Please design the seat for the battery in the base of a serving robot. The operator's technicians change the battery through an opening at the back, so it must slide in and out level, from behind, without lifting.

The battery is 190 wide, 104 deep and 115 mm high and weighs 4.4 kg. Its edges are rounded to 4 mm. Its cables plug into its two ends, 97 mm above its underside, and must stay free. Datum: the chassis plate's top, under the battery's middle. The plate has four M5 threads at 112.5 mm to each side and 22 mm ahead and behind. The next deck is 134 mm above the plate.

A separate strap runs round the battery's back and ends. Its two feet lie in the plane of the battery's front face and reach 122.5 mm from the middle. Their M5 screws are driven from behind, 112.5 mm out and 58 mm above the battery's underside.

Hold the battery in a knock of 3 g in any direction. One per robot, 300 a year.

Sliding in from behind leaves three sides to close: below, in front and on top. One strip of 3 mm steel, bent twice, does it as a floor, a front wall and a lip. The ends stay open for the plugs.

Inside, the height is 115.75 mm, so the battery slides under the lip with 0.75 to spare. The lip reaches about 20 mm over it. At 3 g the battery pushes up with 4.4 x 9.81 x 3 = 130 N, and 130 x 20 / (190 x 3²/6) is 9 MPa in the bend. The battery's middle lies 31.5 mm behind the lip's edge, so the same knock tips its back up with 130 x 31.5 = 4100 N mm. The lip can't stop that alone: the strap, 53 mm below the point where the battery's front bears on the wall, holds the back with 4100 / 53 = 77 N. The strap pulls the battery against the wall and holds it the other ways. The top ends at 122 mm, below the deck.

The wall is 246 mm wide, so that the strap's feet lie on it fully. Nobody can reach a nut in front of it, so M5 clinch nuts sit in two 6.4 mm holes. Four 5.5 mm holes in the floor take the plate's screws. The bay is powder coated.

The model, in build123d:

```python
"""Battery bay. Open to the back (+y): the battery slides in under the lip, and the strap draws it against the front wall."""

from build123d import *

SIDES = (-1, 1)  # right, left
UP = (0, 0, 1)
BACK = (0, 1, 0)
CLEAR = {3: 3.4, 4: 4.5, 5: 5.5, 6: 6.6, 8: 9}  # ISO 273 clearance holes
LARGE_CLINCH = 6.4
BATTERY = (190, 104, 115)
BATTERY_PLAY = 1.5
BAY_W, BAY_T, BAY_LIP, BAY_SCREWS = 246, 3, 22, (225, 44)
STRAP_PITCH = 225
STRAP_RISE = 58


def spot(x, y, z, way=UP, x_dir=None):
    return Plane(origin=(x, y, z), x_dir=x_dir, z_dir=way)


def grid(across, along, y=0, x=0):
    return [(x + i * across / 2, y + k * along / 2) for k in SIDES for i in SIDES]


def bore(seats, diameter, reach=12):
    """Holes square to the given planes, inside a builder."""
    add([Solid.make_cylinder(diameter / 2, 2 * reach, plane.offset(-reach)) for plane in seats], mode=Mode.SUBTRACT)


def folded(points, thickness, width, plane=Plane.XZ):
    """Sheet along a centre line, bent with an inside radius of one thickness; inside a builder."""
    with BuildSketch(plane) as profile:
        with BuildLine():
            FilletPolyline(*points, radius=1.5 * thickness)
        trace(line_width=thickness)
    extrude(profile.sketch, amount=width / 2, both=True)


BAY_NUTS = [spot(side * STRAP_PITCH / 2, -BATTERY[1] / 2, BAY_T + STRAP_RISE, BACK) for side in SIDES]

wall, top = -(BATTERY[1] + BAY_T) / 2, 1.5 * BAY_T + BATTERY[2] + BATTERY_PLAY / 2
with BuildPart() as bay:
    folded([(BATTERY[1] / 2, BAY_T / 2), (wall, BAY_T / 2), (wall, top), (wall + BAY_LIP, top)], BAY_T, BAY_W, Plane.YZ)
    bore([spot(x, y, 0) for x, y in grid(*BAY_SCREWS)], CLEAR[5])
    bore(BAY_NUTS, LARGE_CLINCH)

result = bay.part
```
